Design the driven gear that rolls the arm of a pipe robot, and that also takes part in its end stop.

- Shaft: 30.04 mm seat, 11 long, against a shoulder at the front, with a 4 mm key standing 1.8 proud.
- Pinion: module 1, 17 teeth, 20° pressure angle, 13 wide, at 32 mm centres. It starts 0.3 behind the gear's front face.
- Stop ring: loose on the shaft, 0.2 behind the gear, 6.6 thick. Its dog, 134° wide between radii 16.5 and 22, has to be picked up by the gear over the front half of that thickness.
- Roll: 200° each way from the middle. There the shaft's key and the ring's dog are on top, and the housing's fixed stop, 24° wide, is at the bottom; it meets the rear half of the dog.
- Torque: 32 N·m, with peaks of 42, also against the stop.
- Slow, reversing, greased, in a closed pocket of 72 mm diameter.
- Yearly need: 60.

The centres and the pinion fix the teeth: 2 × 32 - 17 = 47. At 32 N·m the tooth force is 32 / 0.0235 = 1.36 kN, and over the 10.7 mm that mesh the root stress is about 315 MPa, or 415 at the peaks of 42 N·m. That, and the wear of constant reversing, calls for a case-hardened steel.

The stop lug is milled in one piece with the gear. It is a 24° sector between radii 17.4 and 22, opposite the keyway and 3.3 high. Past the 0.2 gap it reaches 3.1 into the ring, just under half its thickness, and leaves the other half for the fixed stop. The gear can turn 180 - 67 - 12 = 101° either way against the ring, and the ring as much against the fixed stop, so the arm stops at 202°, 2° past its need. At 42 N·m it carries 2.1 kN on 38 mm², or 56 MPa in shear. It stays inside the tooth roots at 22.25, so the hob clears it.

The blank is turned and the keyway broached before hobbing. Hardening distorts the bore, so it is ground to 30 afterwards for its press fit.

The part in CadQuery (millimetres):

```python
"""Roll gear. z = 0 is its front face, on the shaft's shoulder, and z runs back to the stop ring."""

import math
import cadquery as cq

ROLL_TEETH = 47
GEAR_W = 11
STOP_R = 22
LUG_HALF = 12
LUG_H = 3.3


def polar(radius, angle):
    a = math.radians(angle)
    return (radius * math.cos(a), radius * math.sin(a))


def teeth(module, count, backlash=0.08):
    """An involute gear of 20 degrees, one tooth on +x."""
    pressure, pitch = math.radians(20), module * count / 2
    base, root, tip = pitch * math.cos(pressure), pitch - 1.25 * module, pitch + module
    involute = lambda angle: math.tan(angle) - angle
    half = lambda r: math.pi / 2 / count - backlash / 2 / pitch + involute(pressure) - involute(math.acos(min(base / r, 1)))
    spot = lambda r, k, side: (r * math.cos(2 * math.pi * k / count + side * half(r)), r * math.sin(2 * math.pi * k / count + side * half(r)))
    foot = max(base, root)
    middle = (foot + tip) / 2
    outline = cq.Workplane("XY").moveTo(*spot(root, 0, -1))
    for k in range(count):
        if k > 0:
            outline = outline.lineTo(*spot(root, k, -1))
        if foot > root:
            outline = outline.lineTo(*spot(foot, k, -1))
        outline = (
            outline.threePointArc(spot(middle, k, -1), spot(tip, k, -1))
            .threePointArc(spot(tip, k, 0), spot(tip, k, 1))
            .threePointArc(spot(middle, k, 1), spot(foot, k, 1))
        )
        if foot > root:
            outline = outline.lineTo(*spot(root, k, 1))
    return outline.close()


# Bore with a lead-in
bore = (
    cq.Workplane("XZ")
    .polyline([(0, 0), (15.4, 0), (15, 0.4), (15, GEAR_W), (0, GEAR_W)])
    .close()
    .revolve(360, (0, 0), (0, 1))
)

keyway = cq.Workplane("XY").box(17, 4, GEAR_W, centered=(False, True, False)).translate((-17, 0, 0))

# A sector about +x, for the roll's end stop
stop_lug = (
    cq.Workplane("XY", origin=(0, 0, GEAR_W))
    .moveTo(*polar(17.4, -LUG_HALF))
    .lineTo(*polar(STOP_R, -LUG_HALF))
    .threePointArc((STOP_R, 0), polar(STOP_R, LUG_HALF))
    .lineTo(*polar(17.4, LUG_HALF))
    .threePointArc((17.4, 0), polar(17.4, -LUG_HALF))
    .close()
    .extrude(LUG_H)
)

gear = teeth(1, ROLL_TEETH).extrude(GEAR_W).cut(bore).cut(keyway).union(stop_lug)

result = gear
```
